Four of these bars a year tie the corner posts of one satellite's frame together across its width, at top and bottom of both ends. Measured from the bar's middle, the posts' faces stand at ±219 mm, each with an M6 screw and a 4 mm dowel 14 mm apart in height; an end wall is screwed on with M5 at ±130, a deck with M5 at ±70, and lifting blocks with M5 at ±182. At the top, three cable rails, 12 wide and 16 high, butt against the inner side at 0 and ±90, flush with the bar's top, and each has an M5 thread in its end; in lifting, a block pulls up with 465 N at each end, and at launch the wall pulls with about 650 N at each of its screws.

One bar should serve all four places, so it carries every hole, used or not. It is sawn from 20 × 30 mm 6061 bar to 438 mm, drilled, reamed and tapped in a jig, and anodised.

Each end has an M6 thread 18 deep, 7 mm below the middle, and a reamed 4 mm hole 7 mm above it. The screw clamps and the dowel stops the bar from turning. The wall's M5 threads run right through the 20 mm width, and the deck's are 15 deep. The rail holes lie 7 mm above the middle, which brings the rails flush. They are countersunk on both sides, so the bar fits either end of the frame.

Launch bends the bar more than lifting does: 650 N × 89 mm = 58 N m, sideways. The section is weakest at a rail hole, where the two countersinks leave a modulus of about 1,500 mm³: 58,000/1,500 = 39 MPa.

The model, in OpenSCAD:

```openscad
// Cross bar.

$fn = 96;
eps = 0.01;

FRAME_W = 488;
POST = 25;
BAR_W = 20;
BAR_H = 30;
CROSS_L = FRAME_W - 2 * POST;
BAR_Y = (FRAME_W - BAR_W) / 2;
END_OFFSET = 7;  // screw and dowel, either side of a bar's middle
CROSS_END_HOLES = [-130, 130];
CROSS_DECK_HOLES = [-70, 70];
LIFT_SPAN = 52;  // a lifting block's screws, from the corner along each bar
CABLE_RAIL_H = 16;
CABLE_RAILS = [-90, 0, 90];
CABLE_RAIL_Z = (BAR_H - CABLE_RAIL_H) / 2;
M5_CLEAR = 5.5;
M5_SINK = 11.2;
M5_PITCH = 0.8;
M6_PITCH = 1;

// Through hole, countersunk at both ends.
module drilled(d, depth, sink) {
    r = d / 2;
    sink_depth = sink / 2 - r;
    rotate_extrude()
        polygon([
            [0, -eps],
            [sink / 2 + eps, -eps],
            [r, sink_depth],
            [r, depth - sink_depth],
            [sink / 2 + eps, depth + eps],
            [0, depth + eps]
        ]);
}

// Blind thread, ending in the drill's point.
module tapped(d, pitch, depth) {
    drill = d - pitch;
    drill_depth = depth + 1.6 * pitch;
    rotate_extrude()
        polygon([
            [0, -eps],
            [d / 2, -eps],
            [d / 2, depth],
            [drill / 2, depth],
            [drill / 2, drill_depth],
            [0, drill_depth + 0.3 * drill]
        ]);
}

// Blind dowel hole with a chamfered mouth, ending in the drill's point.
module reamed(d, depth, sink) {
    drill = d - 0.2;
    rotate_extrude()
        polygon([
            [0, -eps],
            [sink / 2 + eps, -eps],
            [d / 2, (sink - d) / 2],
            [d / 2, depth],
            [drill / 2, depth],
            [0, depth + 0.3 * drill]
        ]);
}

module cross_bar_bores() {
    for (x = CROSS_END_HOLES)
        translate([x, 0, 0])
            rotate([90, 0, 0])
                cylinder(d = 5, h = BAR_W + 2 * eps, center = true);

    for (x = concat(CROSS_DECK_HOLES, [LIFT_SPAN - BAR_Y, BAR_Y - LIFT_SPAN]))
        translate([x, 0, BAR_H / 2])
            rotate([180, 0, 0])
                tapped(5, M5_PITCH, 15);

    for (s = [-1, 1]) {
        translate([s * CROSS_L / 2, 0, -END_OFFSET])
            rotate([0, -s * 90, 0])
                tapped(6, M6_PITCH, 18);
        translate([s * CROSS_L / 2, 0, END_OFFSET])
            rotate([0, -s * 90, 0])
                reamed(4, 7, sink = 4.8);
    }

    for (x = CABLE_RAILS)
        translate([x, -BAR_W / 2, CABLE_RAIL_Z])
            rotate([-90, 0, 0])
                drilled(M5_CLEAR, BAR_W, sink = M5_SINK);
}

difference() {
    cube([CROSS_L, BAR_W, BAR_H], center = true);
    cross_bar_bores();
}
```
